Between a robot's mounting plate and the plate that holds its vacuum cups, there are 305 mm to bridge. The part that does so also carries the gripper's air units.

Datum: centre of the mounting plate's upper face, with z toward the cups. The mounting plate is 92 mm square. Four M6 screws on a 50 mm circle, with 10 mm heads, must be reached by a key from the cup end.

Each unit needs two M4 threads, 36 mm apart. On a face 40 mm out in y:
- hose block: z = 36, at x = −6 and 30
- valve: x = −14, at z = 90 and 126
- ejector: x = 4, at z = 184 and 220

On a face 40 mm out in x, the vacuum switch: y = 14, at z = 177 and 213.

The wrist can apply 107 N m. Every gram comes off the payload.

A square tube gives flat faces for the air units and leaves its middle open for the key. The screw heads reach out to 60 mm across, and an 80 mm tube with a 4 mm wall is 72 mm inside, so they pass.

It is far stiffer than it needs to be. At 107 N m the plain section sees 107,000 / 29,350 mm³ = 3.6 MPa, and the cup end moves about 0.06 mm. I still keep the 4 mm wall, because the M4 screws thread straight into it and need no nuts inside.

The material is 6061 aluminium, for its low mass and because it can be welded to the plates at both ends. The tube is sawn square to 305 mm, then drilled and tapped for the four pairs of screws.

The part in CadQuery (millimetres):

```python
"""Gripper spine. Here z = 0 is the mounting plate's underside, so the datum on its upper face lies at z = 10."""

import cadquery as cq

MOUNT_PLATE = (92, 10)
SPINE = (80, 4, 305)  # side, wall, length

UNIT_SPOTS = (-18, 18)  # the two screws of a valve, ejector or switch
# across the spine's face, height
VALVE_AT = (-14, 118)
EJECTOR_AT = (4, 212)
SWITCH_AT = (14, 205)
HOSE_END_AT = (12, 46)


def upright(place):
    """The unit's two screws, one above the other."""
    return [(place[0], place[1] + s) for s in UNIT_SPOTS]


def level(place):
    """The unit's two screws, side by side."""
    return [(place[0] + s, place[1]) for s in UNIT_SPOTS]


side, wall, length = SPINE
bore = (
    cq.Workplane("XY", origin=(0, 0, MOUNT_PLATE[1]))
    .box(side - 2 * wall, side - 2 * wall, length, centered=(True, True, False))
    .edges("|Z")
    .fillet(1)
)
back_holes = (
    cq.Workplane("XZ", origin=(0, side / 2, 0))
    .pushPoints(upright(VALVE_AT) + upright(EJECTOR_AT) + level(HOSE_END_AT))
    .circle(4 / 2)
    .extrude(wall)
)
right_holes = (
    cq.Workplane("YZ", origin=(side / 2, 0, 0))
    .pushPoints(upright(SWITCH_AT))
    .circle(4 / 2)
    .extrude(-wall)
)
tube = (
    cq.Workplane("XY", origin=(0, 0, MOUNT_PLATE[1]))
    .box(side, side, length, centered=(True, True, False))
    .edges("|Z")
    .fillet(wall + 1)
    .cut(bore)
    .cut(back_holes)
    .cut(right_holes)
)

result = tube
```
